A satellite antenna has to stand above the rear arm of a drone, clear of the tube, with its lead kept out of the rain. Heights are from the arm's axis, in mm.

- The arm is a 40 tube that may not be drilled here.
- The antenna has a 22 base, to sit at height 56, and an M6 stud 9 long. Its 3 mm lead arrives along the arm from the inboard side.
- A separate clamp half lies under the arm. Its M3 holes are 29 to each side of the axis, and its upper face is 0.5 below it.
- Rotor tips pass 50 outboard of the antenna's axis, above height 95.
- Vibration, sun and spray.
- Needed: 2,000 a year.

The tube can't be drilled, so the pedestal grips it: its underside is half a ring that the two M3 screws draw against the lower half. Its face stops 0.5 mm above the axis. That leaves 1 mm between the halves, so the screws squeeze the tube and not each other.

On the half ring, 35 mm long, stands a hollow cone, 31 mm across where it leaves the ring and 29 at the top. It is slim enough to stay well clear of the rotor tips. The half ring and the cone's top are 2.5 mm thick, the cone's side thins from 2.3 mm at the ring to 2.1 at the top, and the screw ears are 3 mm, so it moulds evenly in glass-filled nylon, which stays stiff under a shaking antenna.

The cone is open toward the arm. The stud passes a 6.6 mm hole in the top, and its nut goes on from below before the pedestal is fitted. A 5 mm hole on the inboard side, 7.5 mm under the top, lets the lead in. The cone covers the lead only from there on; on its way up from the arm it would lie in the rain. So the lead's designer is asked to run it under the tube, which keeps the rain off, and to cover it from there up into the cone with a black heat-shrink sleeve, 0.5 mm thick once shrunk. That makes the lead 4 mm thick, too tight for a 4 mm hole. The 5 mm hole leaves a gap of 0.5 mm all round, which would let spray in, so silicone sealant closes it once the lead is in.

CAD program (FreeCAD, mm):

```python
"""Antenna pedestal."""

import math

import FreeCAD as App
import Part
from FreeCAD import Vector

CLEAR = {3: 3.4, 4: 4.5, 5: 5.5, 6: 6.6, 8: 9}  # ISO 273 medium
ARM_D = 40
DRAFT = 1
CLAMP_L = 35
CLAMP_W = 66
CLAMP_WALL = 3
CLAMP_GAP = 1
CLAMP_EAR = 12
CLAMP_SCREW_Y = 29
ANTENNA_HOLE = 5  # for the lead in its sleeve, 4 across; closed with silicone sealant
ANTENNA_FEED = 7.5
PEDESTAL = [(32, 0), (29, 56)]
CONE_WALL, CONE_BLEND = 2.5, 1.2


def blend(shape, edges, radius):
    """Rounds a seam, from the first of its edges at which the round will close."""
    seam = sorted(edges, key=lambda e: [round(-v, 2) for v in e.CenterOfMass])
    for k in range(len(seam)):
        try:
            rounded = shape.makeFillet(radius, seam[k:] + seam[:k])
        except Part.OCCError:
            continue
        if rounded.isValid():
            return rounded
    return shape.makeFillet(radius, seam[::-1])


def rectangle(length, width, z, radius=0):
    """A centred rectangular wire at height z, with rounded corners if it has a radius."""
    x, y = length / 2 - radius, width / 2 - radius
    corners = [Vector(x, y, z), Vector(-x, y, z), Vector(-x, -y, z), Vector(x, -y, z)]
    if not radius:
        return Part.makePolygon(corners + corners[:1])
    arcs = [Part.makeCircle(radius, c, Vector(0, 0, 1), 90 * i, 90 * (i + 1)) for i, c in enumerate(corners)]
    edges = []
    for arc, following in zip(arcs, arcs[1:] + arcs[:1]):
        edges += [arc, Part.makeLine(arc.Vertexes[-1].Point, following.Vertexes[0].Point)]
    return Part.Wire(edges)


def drafted(length, width, height, radius=0):
    """A block on the clamp's parting plane that narrows upwards by the draft."""
    z = CLAMP_GAP / 2
    inset = height * math.tan(math.radians(DRAFT))
    foot = rectangle(length, width, z, radius)
    top = rectangle(length - 2 * inset, width - 2 * inset, z + height, max(radius - inset, 0))
    return Part.makeLoft([foot, top], True, True)


def along_arm(radius):
    """A cylinder on the arm's axis, with its seam on the underside."""
    return Part.makeCylinder(radius, 2 * CLAMP_L, Vector(CLAMP_L, 0, 0), Vector(-1, 0, 0))


def cone_body(cone, inset=0):
    (root, low), (tip, height) = cone
    foot = max(low - inset / 5, CLAMP_GAP / 2)
    top = height - inset
    body = Part.makeCone(root / 2 - inset, tip / 2 - 0.8 * inset, top - foot, Vector(0, 0, foot))
    rim = [e for e in body.Edges if abs(e.CenterOfMass.z - top) < 0.01]
    return body.makeFillet(2 * CONE_BLEND - inset / 2, rim)


def moulded_clamp(cone):
    """A hollow cone with two ears that straddles the arm; it stands on half a ring."""
    ring_r = ARM_D / 2 + CONE_WALL
    clamp = drafted(CLAMP_L, CLAMP_W, ARM_D).common(along_arm(ring_r))
    clamp = clamp.fuse(cone_body(cone)).removeSplitter()
    seam = [e for e in clamp.Edges if e.BoundBox.ZMin > CLAMP_WALL and e.BoundBox.ZMax < ARM_D]
    clamp = blend(clamp, seam, CONE_BLEND)

    clamp = clamp.fuse(drafted(CLAMP_EAR, CLAMP_W + 1, CLAMP_WALL, 5)).removeSplitter()
    ear_top = CLAMP_GAP / 2 + CLAMP_WALL
    seam = [e for e in clamp.Edges if abs(e.CenterOfMass.z - ear_top) < 0.01 and abs(e.CenterOfMass.y) < ring_r]
    clamp = blend(clamp, seam, CONE_BLEND)

    clamp = clamp.cut(along_arm(ARM_D / 2))
    clamp = clamp.cut(cone_body(cone, CONE_WALL))
    height = cone[-1][1]
    clamp = clamp.cut(Part.makeCylinder(CLEAR[6] / 2, height + 1))
    for y in (-CLAMP_SCREW_Y, CLAMP_SCREW_Y):
        clamp = clamp.cut(Part.makeCylinder(CLEAR[3] / 2, height, Vector(0, y, 0)))
    return clamp


def feed_hole(cone):
    (root, low), (tip, height) = cone
    flank = (tip + (root - tip) * ANTENNA_FEED / (height - low)) / 2
    return Part.makeCylinder(ANTENNA_HOLE / 2, 4 * CONE_WALL, Vector(-flank - 1, 0, height - ANTENNA_FEED), Vector(1, 0, 0))


cone = PEDESTAL

clamp = moulded_clamp(cone).cut(feed_hole(cone))

result = clamp.removeSplitter()
Part.show(result)
```
